This piece holds up an underwater vehicle and keeps it upright. It sits on top, under the carrying handle. x is from the middle, y aft, z up from the ground, in mm.

- Lift: at least 25 N net in fresh water, at 3 MPa.
- Deck below: flat at z = 181 out to x = ±29, then down at 45° to x = ±61, z = 149, then wings up at 45° to x = ±90, z = 178. Screw heads stand 1.7 high on the wings and on the 45° slopes beside the flat.
- Eight screw heads on the deck, 7.6 across and 2.2 high, at x = ±17, y = 41, 61, 255 and 275.
- Two 12 mm posts at y = 115 and 289 carry the handle's feet, undersides at z = 234; the feet hold this piece down.
- Thrusters beside the wings reach z = 168.
- Room: x ±130, y -40 to 465.
- 60 a year.

Lift at 3 MPa calls for closed-cell rigid foam, here 0.35 kg per litre. About 4.5 litres then lift 4.5 x 0.65 x 9.81 = 29 N.

The volume lies high and wide, about 223 mm across, and overhangs the wings above the thrusters. The underside follows the deck and reaches halfway down the valleys. It keeps 2.2 mm off the slopes and the wings, which clears their screw heads, and narrows to 0.6 mm only at the wings' upper edges, where there are none. 10 mm pockets, 3 deep, take the heads on the deck's flat. The posts pass 12.5 mm holes, and the top ends level with them, so the handle's feet clamp nothing but still keep the float from rising.

It is foamed in a two-part mould that splits along the widest line. The sides therefore fall away both up and down from there, and the post holes are cored. A sprayed skin seals the foam.

CAD program (build123d, mm):

```python
"""Float."""

import math
from typing import NamedTuple
from build123d import *

C45 = math.sqrt(0.5)
SIDES = (1, -1)  # left, right
DRILL_POINT = 0.3  # height of a 118 degree point over the drill's diameter
HULL_Z = 112
CLAMP_FLAT = 66
CLAMP_YS = (51, 265)
CLAMP_SCREW_X, CLAMP_SCREW_Y = 17, 10
SHEET = 3
DECK_UNDER = HULL_Z + CLAMP_FLAT
DECK_TOP = DECK_UNDER + SHEET
DECK_HALF = 29
SLOPE_L = 45
WING_L = 41
VALLEY_X, VALLEY_Z = DECK_HALF + SLOPE_L * C45, DECK_TOP - SLOPE_L * C45
HANDLE_FOOT = 234
POST_D, POST_YS = 12, (115, 289)
FLOAT_RINGS = [(165, 0, 2, 77, 42, 6, 392, 14), (171, 0, 2, 84.5, 9, 9, 405, 14), (178, 1, 3, 91.5, -10, 10.5, 420, 14), (190, 5, 6.5, 99, -20.5, 10, 440, 14), (199, 9, 8.5, 102, -22, 8.5, 449, 16),
               (206, 10, 8.5, 99.5, -16.5, 8.5, 446, 18), (212, 10.5, 8, 90.5, 1, 7, 432, 24), (220, 7, 6, 73, 41, 3, 395, 30), (228.5, 3, 4, 51, 78, 0, 343, 30), (HANDLE_FOOT, 0, 4, 26, 102, 0, 303, 20)]
FLOAT_FLARE, FLOAT_KICK = 0.5, 0.2  # the stern is wider and higher than the bow by these parts of the rise
FLOAT_GAP, FLOAT_CHANNEL_R, HEAD_POCKET_D, HEAD_POCKET_DEPTH = 2.2, 10.5, 10, 3


class Bore(NamedTuple):
    """A drilled hole. tap: its thread, to tap_depth (through, if 0). sink: diameter of a 90 degree countersink."""
    at: tuple
    along: tuple
    d: float
    depth: float
    tap: float = 0
    tap_depth: float = 0
    sink: float = 0
    reamed: bool = False


def bored(holes):
    """The room that these holes take."""
    rooms = []
    for h in holes:
        wide = h.tap or h.d
        mouth = [(h.sink, -1), (h.sink, 0), (wide, (h.sink - wide) / 2)] if h.sink else [(wide, -1)]
        end = [(wide, h.tap_depth), (h.d, h.tap_depth), (h.d, h.depth)] if h.tap_depth else [(wide, h.depth)]
        room = Solid.revolve(half_section([(0, -1), *mouth, *end, (0, h.depth + DRILL_POINT * h.d)]), 360, Axis.Z)
        rooms.append(room.moved(Plane(h.at, z_dir=h.along).location))
    return rooms


def outline(points):
    """A face through corners (x, y) or (x, y, radius)."""
    corners = []
    for before, (x, y, *radius), after in zip([points[-1], *points], points, [*points[1:], points[0]]):
        at = Vector(x, y)
        back, on = (Vector(*before[:2]) - at).normalized(), (Vector(*after[:2]) - at).normalized()
        half = math.radians(back.get_angle(on)) / 2
        r = radius[0] if radius else 0
        corners.append((at + back * (r / math.tan(half)), at + (back + on).normalized() * (r / math.sin(half) - r), at + on * (r / math.tan(half))) if r else (at, None, at))
    edges = []
    for (start, crest, end), following in zip(corners, [*corners[1:], corners[0]]):
        if crest is not None:
            edges.append(Edge.make_three_point_arc(start, crest, end))
        if (following[0] - end).length > 1e-6:
            edges.append(Edge.make_line(end, following[0]))
    face = Face(Wire(edges))
    return face if face.normal_at().Z > 0 else -face


def both_sides(half):
    """The corners of a symmetric outline, from those at positive x."""
    return [*half, *[(-x, *rest) for x, *rest in reversed(half)]]


def half_section(points):
    """Half the section of a round piece, through (diameter, z)."""
    return Plane.XZ * outline([(d / 2, *rest) for d, *rest in points])


def on_wing(side, y, s, out=0.0):
    """A point s up the wing from its valley, and out from its upper face."""
    return Vector(side * (VALLEY_X + (s + out) * C45), y, VALLEY_Z + (s - out) * C45)


CLAMP_SCREWS = [(side * CLAMP_SCREW_X, y + end * CLAMP_SCREW_Y) for y in CLAMP_YS for side in SIDES for end in SIDES]
POST_L = HANDLE_FOOT - DECK_TOP


def parabola(start, pole, end, spans):
    steps = [k / spans for k in range(spans + 1)]
    return Edge.make_spline([start * (1 - t) ** 2 + pole * (2 * t * (1 - t)) + end * t ** 2 for t in steps], [(pole - start) * 2, (end - pole) * 2], parameters=steps, scale=False)


def float_ring(z, rise, bulge, half, front, hollow, rear, corner):
    """Three bowed sides, a straight stern and four rounded corners."""
    middle = (front + rear) / 2
    left = [Vector(half, front, z), Vector(half + 2 * bulge, middle, z + 2 * rise), Vector(half + FLOAT_FLARE * rise, rear, z + FLOAT_KICK * rise)]
    poles = [*left, Vector(0, rear, left[2].Z), *[Vector(-p.X, p.Y, p.Z) for p in reversed(left)], Vector(0, front + 2 * hollow, z)]
    beside = lambda k, way: poles[k % 8] + (poles[(k + way) % 8] - poles[k % 8]).normalized() * corner
    return Wire([edge for k in range(0, 8, 2) for edge in (parabola(beside(k, -1), poles[k], beside(k, 1), 6), parabola(beside(k, 1), poles[k + 1], beside(k + 2, -1), 8 if k % 4 else 24))])


def evened(rows, count):
    """Rows on curves that pass through the given ones and never overshoot them."""
    steps = [math.sqrt(math.hypot(b[0] - a[0], max(abs(v - u) for u, v in zip(a[1:], b[1:])))) for a, b in zip(rows, rows[1:])]
    rates = [[(v - u) / h for u, v in zip(a, b)] for a, b, h in zip(rows, rows[1:], steps)]
    slopes = [rates[0], *([2 * p * q / (p + q) if p * q > 0 else 0 for p, q in zip(a, b)] for a, b in zip(rates, rates[1:])), rates[-1]]
    out = []
    for i in range(count):
        s, k = i * sum(steps) / (count - 1), 0
        while k < len(steps) - 1 and s > steps[k]:
            s, k = s - steps[k], k + 1
        t, h = s / steps[k], steps[k]
        out.append([(1 + 2 * t) * (1 - t) ** 2 * a + t * (1 - t) ** 2 * h * p + t * t * (3 - 2 * t) * b + t * t * (t - 1) * h * q for a, b, p, q in zip(rows[k], rows[k + 1], slopes[k], slopes[k + 1])])
    return out


def float_skin():
    return Solid.make_loft([float_ring(*row) for row in evened(FLOAT_RINGS, 30)])


def float_channel():
    """Half the underside across the float, (x, z, radius): it lies on the deck, clears the wings and their screw heads, and laps their edges."""
    valley, ledge = on_wing(1, 0, FLOAT_GAP, -FLOAT_GAP), on_wing(1, 0, WING_L - 1, -FLOAT_GAP)
    return [(DECK_HALF + FLOAT_GAP / C45, DECK_TOP, FLOAT_CHANNEL_R), (valley.X, valley.Z), (ledge.X, ledge.Z, FLOAT_CHANNEL_R), (ledge.X + 40, ledge.Z)]


FLOAT_HOLES = [Bore((0, y, HANDLE_FOOT), (0, 0, -1), POST_D + 0.5, POST_L + 1) for y in POST_YS]

channel = float_channel()
with BuildPart() as foam:
    add(float_skin())
    with BuildSketch(Plane.XZ):
        add(outline(both_sides([*channel, (channel[-1][0], HULL_Z)])))
    extrude(amount=500, both=True, mode=Mode.SUBTRACT)
    with Locations(*[(x, y, DECK_TOP) for x, y in CLAMP_SCREWS]):
        Cylinder(HEAD_POCKET_D / 2, 2 * HEAD_POCKET_DEPTH, mode=Mode.SUBTRACT)
    add(bored(FLOAT_HOLES), mode=Mode.SUBTRACT)

result = foam.part
```
